A medical pump's colour display sits behind a 2.5 mm plastic panel and needs a clear cover that survives daily wiping and knocks. In the panel's plane, measured from the middle of its width and from its lower edge on the left, the opening runs from x = -85 to -32.5 and from y = 8.3 to 48.3 mm, with 1.5 mm corners. A printed film 0.25 mm thick covers the panel and has the same opening; it must lie flat over the cover's rim. Under the film, the panel has a rebate 1 mm deep round the opening. It reaches 1.55 mm beyond the opening on every side at its mouth and 1.3 mm at its floor, with 2.5 mm corners. The display's face is 2.5 mm behind the panel's surface. We need 30,000 covers a year.

The cover has to fit between the film and the display, so it is a flat pane of 1 mm clear polycarbonate. That leaves about 1.2 mm of air in front of the display. Polycarbonate takes knocks and can be cut with a steel-rule die without cracking, as acrylic might. Bare, though, it is too soft for daily wiping, which would scratch and haze it in front of the display. The sheet is therefore hard-coated on both faces, so that the pane can go in either way round. It is of a grade that can be die-cut, that holds the film's adhesive and that withstands the disinfectants used on the pump. Any fine cracks that the die leaves along the coat's edge lie under the film.

The pane is 54.9 x 42.4 mm, 1.2 mm larger than the opening on every side. This rim lies in a rebate of the panel, and the film is bonded over it, which holds the pane and covers the joint. Corners of 2.2 mm follow the rebate. There are no holes or steps, so one stroke of the die finishes the piece.

The part in OpenSCAD (millimetres):

```openscad
// Display window, die-cut from clear polycarbonate sheet, hard-coated on both
// faces. x and y are the brief's; z = 0 is the pane's back, 1.25 mm behind the
// panel's surface, and +z points outward.

$fn = 96;

window = [[-85, -32.5], [8.3, 48.3]];  // [left, right], [bottom, top]
pane = [for (span = window) [span[0] - 1.2, span[1] + 1.2]];  // its rim lies in a rebate under the foil
pane_r = 2.2;
pane_t = 1;

left = pane[0][0];
right = pane[0][1];
bottom = pane[1][0];
top = pane[1][1];

linear_extrude(pane_t)
    offset(r = pane_r)
        offset(delta = -pane_r)
            translate([left, bottom])
                square([right - left, top - bottom]);
```
